- Takes smoke out of the right end of a smoker's barrel. Datum: the barrel's axis at its end face.
- It enters through an upright slot of 68 x 120 mm, centred 50 mm above the axis, pushed straight in. A flange is fitted round it at the face, cut to suit.
- Inside, the cooking grate begins 34 mm from the face, its top 7 mm below the axis.
- The mouth is level, at least 320 mm above the axis, and is closed by a flat swinging lid.
- Clear bore: at least 50 mm.
- Outside, stay within 90 mm of the end face; the smoker's length is limited.
- Smoke, tar, heat and rain. 20,000 a year.

The end face is upright and the mouth must be level, so the tube has to turn. A full 90 degree elbow outside the barrel would put the upright more than its bend radius away from the face, beyond the 90 mm allowed. I bend the tube by only 56 degrees and let the elbow pass through the face at a slant. The upright's axis then stands 37 mm out, and its far side 69 mm.

The tube is 64 x 1.5 mm steel. Its bore is 61 mm, and it leaves 2 mm at each side of the slot. The bend radius is 128 mm, twice the diameter, which a mandrel bender makes without wrinkles.

Both ends are cut square, with no mitre to fit. The lower end stands inside the barrel, above the grate, after 10 mm of straight tube. The mouth is 352 mm above the axis. Heat paint goes on after welding.

The part in CadQuery (millimetres):

```python
"""Chimney."""

from math import cos, radians, sin
import cadquery as cq

FLUE_D, FLUE_X, FLUE_BEND, FLUE_KNEE, FLUE_TOP = 64, 37, 128, 132, 352  # from the middle of the barrel's end
FLUE_WALL, FLUE_SWEEP, FLUE_STUB = 1.5, 56, 10  # the elbow is bent so far, and its end stands inside the barrel


def sind(a):
    return sin(radians(a))


def cosd(a):
    return cos(radians(a))


def bend_point(a):
    """The point of the elbow's centre line after a bend of a degrees."""
    return (FLUE_X - FLUE_BEND * (1 - cosd(a)), FLUE_KNEE - FLUE_BEND * sind(a))


path = (
    cq.Workplane("XZ")
    .moveTo(FLUE_X, FLUE_TOP)
    .lineTo(FLUE_X, FLUE_KNEE)
    .threePointArc(bend_point(FLUE_SWEEP / 2), bend_point(FLUE_SWEEP))
    .line(-FLUE_STUB * sind(FLUE_SWEEP), -FLUE_STUB * cosd(FLUE_SWEEP))
)

result = (
    cq.Workplane("YX", origin=(FLUE_X, 0, FLUE_TOP))
    .circle(FLUE_D / 2)
    .circle(FLUE_D / 2 - FLUE_WALL)
    .sweep(path)
)
```
